A robot's tool axis is hollow so that air hoses can pass. Your piece lines that hole, keeps gear oil out of it and turns with the tool at up to 177°/s.

Heights count upward from the gearbox's output face.
- Output plate: bore 72 mm, 22 mm thick. Its lower face holds an O-ring in a groove from 76 to 80 mm across, which your piece must cover.
- Tool flange below: bore 60 mm, with a recess 84.05 mm across and 5 mm deep against the output face.
- Hollow gear: bore 73 mm, above the plate.
- Ball bearing 70 × 90 × 10, from 138.5 to 148.5 mm. It carries a gear at about 900 rpm and must be free to slide lengthwise.
- Lip seal for a 68 mm shaft, from 162.5 to 172.5 mm, fixed in the housing, whose top is at 172.5.

The piece goes in from below, through the bearing; the seal is pressed in from above afterwards. 400 a year.

Everything is concentric and two surfaces must be fine, so the sleeve is turned from hollow C45 bar and ground where bearing and seal run. Plain C45, at about 200 HB, is too soft for a lip that rubs on it for years, so the seal's track is induction-hardened about 1 mm deep, to at least 45 HRC, before it is ground. The bore is 60 mm right through, in line with the tool flange.

At the bottom a collar 84 mm across and 5.02 mm thick fills the flange's recess. It covers the O-ring, which closes the lower way out for the oil. It is also clamped against the output face. Nothing would surely press a collar only as thick as the recess is deep, and a loose collar lets the gear's push tilt the sleeve, so this one is faced to 0.01 to 0.03 mm more than the recess's measured depth. Above it a spigot of 71.95 mm centres the sleeve in the 72 mm plate.

The long part is 69.98 mm, 0.02 under the bearing's bore, so the bearing can slide. From 154.5 mm up the diameter is 68, so the seal's track passes through the bearing without being scratched. A short cone joins the two diameters.

The sleeve ends 178.5 mm up, 6 mm above the housing, so the lip runs on a full track. Under the seal the wall is 4 mm thick.

The seal's lip has to climb over this upper end. A plain chamfer, 1 mm at 45°, would leave the end 66 mm across, which can fold or cut the lip. So the chamfer there is 2 mm deep and 5 mm long, down to 64 mm; it still ends 1 mm above the seal.

CAD program (FreeCAD, mm):

```python
"""Wrist sleeve. In its outline z = 0 is the gearbox's output face and z points down, toward the tool, so heights above that face are negative there.
DRUM_TOP, A6's two faces and wheel_bearing_z count upward from the wrist's tilting axis instead; the output face lies at -232.5 there."""

import FreeCAD as App
import Part
from FreeCAD import Vector

PLAY = 0.05                        # off the diameter of a spigot that slides into its pilot
LEAD = 1                           # lead-in chamfer
R6_PLATE = 22                      # thickness of the carrier's bolting plate
R6_BORE = 72
CASE_FACE_A6 = -232.5
WHEEL_LIP = 3                      # thickness of the wheel's lip over the bearing's outer ring, which the hollow gear's spigot holds from below
WHEEL_BEARING_A6 = (70, 90, 10)    # ball bearing (6814)
WHEEL_DROP = 36                    # from the motor's seat to the wheel's upper face
MOTOR_FACE_A6 = -45
SLEEVE_SEAL = (68, 90, 10)         # its track is induction-hardened to at least 45 HRC, then ground
SLEEVE_LEAD = (2, 5)               # rise and length of the ramp that the seal's lip climbs at the sleeve's upper end
SEAL_LEAD = (1, 3.5)
DRUM_TOP = -60
WRIST_BORE = 60
SLEEVE_COLLAR = (84, 5)            # diameter, and depth of the tool flange's recess for it
COLLAR_NIP = 0.02                  # the collar is so much thicker than the recess is deep, so that the flange clamps it


def turned(profile):
    """Revolves a profile of (radius, height) about the z axis."""
    points = [Vector(r, 0, z) for r, z in profile]
    face = Part.Face(Part.makePolygon(points + points[:1]))
    return face.revolve(Vector(0, 0, 0), Vector(0, 0, 1), 360)


wheel_bearing_z = MOTOR_FACE_A6 - WHEEL_DROP - WHEEL_LIP

SLEEVE_LENGTH = DRUM_TOP + 6 - CASE_FACE_A6
SLEEVE_SEAT_D = WHEEL_BEARING_A6[0] - 0.02
SLEEVE_TRACK = CASE_FACE_A6 - wheel_bearing_z - 6
COLLAR_END = SLEEVE_COLLAR[1] + COLLAR_NIP

outside = [
    (SLEEVE_SEAL[0] / 2 - SLEEVE_LEAD[0], -SLEEVE_LENGTH),
    (SLEEVE_SEAL[0] / 2, SLEEVE_LEAD[1] - SLEEVE_LENGTH),     # the ramp, in place of the plain chamfer
    (SLEEVE_SEAL[0] / 2, SLEEVE_TRACK),
    (SLEEVE_SEAT_D / 2, SLEEVE_TRACK + SEAL_LEAD[1]),
    (SLEEVE_SEAT_D / 2, -R6_PLATE),
    ((R6_BORE - PLAY) / 2, -R6_PLATE),
    ((R6_BORE - PLAY) / 2, 0),
    (SLEEVE_COLLAR[0] / 2, 0),
    (SLEEVE_COLLAR[0] / 2, COLLAR_END - LEAD),
    (SLEEVE_COLLAR[0] / 2 - LEAD, COLLAR_END),
]
bore = [
    (WRIST_BORE / 2 + LEAD, -SLEEVE_LENGTH),
    (WRIST_BORE / 2, -SLEEVE_LENGTH + LEAD),
    (WRIST_BORE / 2, COLLAR_END - LEAD),
    (WRIST_BORE / 2 + LEAD, COLLAR_END),
]

result = turned(outside + bore[::-1])
Part.show(result)
```
